Loose carbon granules, 100 g of 6 × 12 mesh (about 1.7 to 3.4 mm), must stay evenly spread across a filter cartridge while 40 m³/h passes down through them, even after the cartridge has stood on edge. The holder fits into a card frame 163.6 square inside, with 2.5 mm inner corners, below a pleated pack that starts 11 mm above the frame's underside; a 0.5 mm scrim closes it above and below. Along the front and rear walls, resin that reaches 4 mm in from the wall is poured above this layer and must not run into the carbon. The need is 20,000 a year.

Cells stop the granules from sliding to one side, so the holder is a honeycomb moulded in ABS. It is 163.4 square, 0.1 clear of the frame on each side, and 9.5 high. With both scrims that makes 10.5, just under the pack.

The hexagons are 15 mm across flats, several granules wide, with walls of 1.2 mm. The cells take up about 86% of the area inside the rim and hold some 0.2 litre, which is 100 g of carbon.

Along the front and rear the cells are closed on top by a ledge 1.2 thick and nearly 5 wide. It reaches past the 4 mm of resin and so dams it. The cells have 0.5° of draft and stand on the core of a plain two-part mould.

The part in CadQuery (millimetres):

```python
"""Carbon honeycomb. Keeps the granules spread; a ledge along two sides dams the potting"""

import math
import cadquery as cq

RIB = 1.2
FINE_DRAFT = 0.5  # polished walls, ribs and bores
FRAME_W = 166.6
FRAME_R = 4
FRAME_T = 1.5
FRAME_IN = FRAME_W - 2 * FRAME_T
COMB_H = 9.5
COMB_ROWS = 10
COMB_W, COMB_R = FRAME_IN - 0.2, FRAME_R - FRAME_T
DAM_W = 5


def tapered_square(side, radius, height, angle):
    """A block with round corners that narrows upward from z = 0."""
    outline = cq.Sketch().rect(side, side).vertices().fillet(radius).reset()
    return cq.Workplane("XY").placeSketch(outline).extrude(height, taper=angle)


def make_carbon_filter():
    """The granules, as they fill the honeycomb's cells"""
    pitch = (COMB_W - RIB) / COMB_ROWS
    cell_r = (pitch - RIB) / math.sqrt(3)  # to a corner
    outline = (
        cq.Sketch()
        .rarray(pitch * math.sqrt(3), pitch, 7, COMB_ROWS)
        .regularPolygon(cell_r, 6, angle=30)
        .reset()
        .rarray(pitch * math.sqrt(3), pitch, 6, COMB_ROWS + 1)
        .regularPolygon(cell_r, 6, angle=30)
        .reset()
        .rect(COMB_W - 2.5 * RIB, COMB_W - 2.5 * RIB, mode="i")
    )
    cells = cq.Workplane("XY").placeSketch(outline).extrude(COMB_H, taper=FINE_DRAFT)
    dams = (
        cq.Workplane("XY", origin=(0, 0, COMB_H))
        .pushPoints([(0, -FRAME_IN / 2), (0, FRAME_IN / 2)])
        .rect(COMB_W, 2 * DAM_W)
        .extrude(-RIB)
    )
    return cells.cut(dams)


comb = tapered_square(COMB_W, COMB_R, COMB_H, FINE_DRAFT).cut(make_carbon_filter())

result = comb
```
